- Joins a drone's rotor boom to the wing's main spar, which crosses above it at right angles.
- Datum: boom axis; x inboard, z up.
- Boom: tube 19.95 mm outside, 1 mm wall. A 3.05 hole in its top lies in line with the rotor shafts, which must lean 2° inboard. A 3 × 8 grooved pin fixes the angle.
- Spar sleeve: 13.9 mm outside, axis at z 22, bonded in.
- A strap closes from below with two M3 × 12 screws at x ±16.5. Its ears are 4 thick, their upper faces at z −0.1.
- Foam wing above: keep below z 34.
- Loads: up to 102 N upward from the boom, or 62 N downward.
- The boom must come off for repair.
- 800 a year.

Two crossed bores and a pin hole have to agree closely, because they set the rotors' angle. I mill the saddle from 6061-T6, ream the sleeve's bore and anodise it.

Seen along the boom it has two ears, 40 mm across, and an 18 mm tower that rises to z 31. The tower leaves 2 mm of metal over the sleeve, and 5 mm between the sleeve and the boom. It is 18 long, so 2 mm remains on each side of the bore too.

The ears start at z 0.1. The strap therefore rises 0.2 before metal meets metal. The first 0.05 takes up the tube's play and the other 0.15 squeezes it, so full screw torque cannot crush the boom. Pulling down, 62 N is 31 N a screw, with nearly 8 mm of thread in each ear.

The pin's hole stands 0.33 inboard of the axis: 9.5 × sin 2°, taken at the middle of the tube's wall. That offset turns the boom by the required lean.

CAD program (OpenSCAD, mm):

```openscad
// Front saddle.

$fn = 96;

SPAR_Z = 212;
SPAR_D = 12;
SLEEVE_WALL = 1;
BOOM_Z = 190;
BOOM_D = 20;
CANT = 2;
DOWEL_D = 3;
DOWEL_X = round((BOOM_D - 1) / 2 * sin(CANT) * 100) / 100;
CLAMP_W = 40;
CLAMP_SCREW_X = 16.5;
CLAMP_GAP = 0.1;
CLAMP_EAR = 9.5;
TOWER_W = 18;
TOWER_H = 31;  // leaves 3 of foam over it
LEAD_IN = 0.5;
eps = 0.01;

function unit(v) = v / norm(v);

// The points that round corner b = [x, y, radius], between its neighbours a and c.
function rounded(a, b, c) =
    let (p = [b[0], b[1]], r = b[2])
    r == 0 ? [p] :
    let (
        u = unit([a[0], a[1]] - p),
        v = unit([c[0], c[1]] - p),
        angle = acos(u * v),
        centre = p + unit(u + v) * r / sin(angle / 2),
        from = p + u * r / tan(angle / 2) - centre,
        start = atan2(from[1], from[0]),
        sweep = -sign(cross(u, v)) * (180 - angle),
        n = ceil($fn * abs(sweep) / 360)
    )
    [for (i = [0:n]) centre + r * [cos(start + sweep * i / n), sin(start + sweep * i / n)]];

// An area through corners [x, y, radius]; they are one half, mirrored about x = 0.
module outline(half) {
    n = len(half);
    corners = concat(half, [for (i = [n - 1:-1:0]) [-half[i][0], half[i][1], half[i][2]]]);
    m = 2 * n;
    polygon([
        for (i = [0:m - 1])
            each rounded(corners[(i + m - 1) % m], corners[i], corners[(i + 1) % m])
    ]);
}

// Seen along the boom, round its axis, without the boom's seat: two ears, and a tower for the spar.
module saddle_outline(height) {
    outline([
        [CLAMP_W / 2, CLAMP_GAP, 0],
        [CLAMP_W / 2, CLAMP_EAR, 1],
        [TOWER_W / 2, CLAMP_EAR + 2, 3.5],
        [TOWER_W / 2, height, 1.5]
    ]);
}

function saddle_length(d) = d + 2 * SLEEVE_WALL + 4;

// The spar's hole, down the tower's width from its +x side, with a lead-in.
module spar_hole(r) {
    translate([TOWER_W / 2, 0, SPAR_Z - BOOM_Z])
        rotate([0, -90, 0]) {
            translate([0, 0, -eps])
                cylinder(r = r, h = TOWER_W + 2 * eps);
            translate([0, 0, -eps])
                cylinder(r1 = r + LEAD_IN + eps, r2 = r - eps, h = LEAD_IN + 2 * eps);
        }
}

difference() {
    rotate([90, 0, 0])
        linear_extrude(height = saddle_length(SPAR_D), center = true)
            difference() {
                saddle_outline(TOWER_H);
                circle(d = BOOM_D);
            }

    spar_hole(SPAR_D / 2 + SLEEVE_WALL);

    for (x = [-CLAMP_SCREW_X, CLAMP_SCREW_X])
        translate([x, 0, CLAMP_GAP])
            cylinder(r = 1.5, h = 2 * (CLAMP_EAR + 3), center = true);  // M3

    translate([DOWEL_X, 0, 0])
        cylinder(d = DOWEL_D, h = SPAR_Z - BOOM_Z);  // H11, for a grooved pin; it stands inboard of the middle, and so leans the boom
}
```
